Under each rear arm of a drone, a rotor turns round a fixed hollow axle, and a spray lance hangs from the axle's end. Design the axle.

Distances run along the axis from the motor base's outer hub face.

- Base hub: aluminium, 25.0 mm bore, from 0 back to -13. A ring nut up to 32 mm across and 6 mm high can sit behind it.
- Two 6805 bearings (25 mm bore), at 3 to 10 and 40 to 47. Their inner rings must slide under a wave spring at 47 to 48.8, which a 25 mm shaft circlip holds.
- The rotor's clamp plate turns round the axle at 70 to 74, with a 30 mm hole.
- Lance collar: bore about 24 mm, from 76 to 90, with two opposed M4 screws at 84.
- A 10 mm pipe and six wires pass through; allow 18 mm.
- Loads: 221 N of thrust; a 0.7 kg lance, centred 200 mm beyond the circlip, at 3 g.
- Wet, and up to 90 °C at the bearings; 80,000 a year.

Pipe and wires need the middle and the bearings fix the outside, so the axle is a thin tube. I turn it from 7075-T6 tube with a 20 mm bore. Its strength suits the thinnest wall, about 1.1 mm at the thread's root, and it expands with the aluminium base. But bare 7075 pits in the wet, above all beside the steel rings and circlip, so the axle is anodised, about 0.01 mm thick and sealed. All its sizes hold after that.

A 32 mm flange rests on the hub. Behind it, a 25.05 mm seat presses into the bore and an M24 x 1.5 thread takes the ring nut. A 28 mm collar stops the first bearing's inner ring.

The bearing journals are 24.96 mm, +0/-0.01, so that the spring can slide the rings, cool or hot. From 20 to 90 °C the aluminium grows 25 x 70 x 0.0000116 = 0.02 mm more than the steel rings, whose bore may also be 0.01 mm under size. Journals of 24.98 mm would then be 0.01 mm too big and jam the rings; these keep at least 0.01 mm of play. The circlip's groove is 23.9 mm across. There the lance gives 21 N x 0.2 m = 4.1 N m; on 683 mm³ that is 6 MPa.

The end is a 23.9 mm spigot for the collar, with two M4 holes. Its wall is 1.95 mm, so each screw holds by under three threads, which is enough for a light lance.

The part in CadQuery (millimetres):

```python
"""Lance shaft; its sizes hold after anodising. z points to its free end; the hub's outer face, the brief's zero, is at z = 70."""

import cadquery as cq

MOUNT_TOP = 60
SHAFT_D, SHAFT_BORE, SHAFT_COLLAR, SHAFT_FOOT, LANCE_SHAFT_END = 25, 20, 28, 50, 160
SHAFT_PLAY = 0.04  # the bearings' inner rings slide on the shaft under the wave spring, even at 90 C
SHAFT_THREAD = (24, 1.5)
SHAFT_FLANGE = 32
BASE_HUB = (MOUNT_TOP - 3, 70)
BEARING_WIDE = 7
BEARING_Z = (73, 110)
PRELOAD_HIGH = 1.8
CLIP_Z, CLIP_GROOVE = BEARING_Z[1] + BEARING_WIDE + PRELOAD_HIGH - 0.1, 23.9  # DIN 471 25 x 1.2
LANCE_SPIGOT = 23.9
COLLAR_SCREW = (16, -154)


def shaft_profile(end):
    """The outside, from the threaded foot over the press seat and the flange to the free end."""
    r, press, thread, (low, hub) = (SHAFT_D - SHAFT_PLAY) / 2, SHAFT_D / 2 + 0.025, SHAFT_THREAD[0] / 2, BASE_HUB
    foot = [(thread - 1, SHAFT_FOOT), (thread, SHAFT_FOOT + 1), (thread, low + 2), (press, low + 3), (press, hub)]
    flange = [(SHAFT_FLANGE / 2, hub), (SHAFT_FLANGE / 2, BEARING_Z[0] - 0.6), (SHAFT_COLLAR / 2, BEARING_Z[0] - 0.6), (SHAFT_COLLAR / 2, BEARING_Z[0])]
    tip = [(r, end - 18), (LANCE_SPIGOT / 2, end - 17.5), (LANCE_SPIGOT / 2, end - 0.5), (LANCE_SPIGOT / 2 - 0.5, end)]
    return [*foot, *flange, (r, BEARING_Z[0]), *tip]


def motor_shaft(end):
    shaft = (
        cq.Workplane("XZ")
        .polyline([(SHAFT_BORE / 2, SHAFT_FOOT), *shaft_profile(end), (SHAFT_BORE / 2, end)])
        .close()
        .revolve(360, (0, 0, 0), (0, 1, 0))
    )
    groove = cq.Workplane("XY", origin=(0, 0, CLIP_Z)).circle(15).circle(CLIP_GROOVE / 2).extrude(1.3)
    return shaft.cut(groove)


# M4 threads through both walls of the spigot
lance_shaft_holes = (
    cq.Workplane("XZ", origin=(0, 0, -COLLAR_SCREW[1]))
    .circle(4 / 2)
    .extrude(SHAFT_D, both=True)
)

result = motor_shaft(LANCE_SHAFT_END).cut(lance_shaft_holes)
```
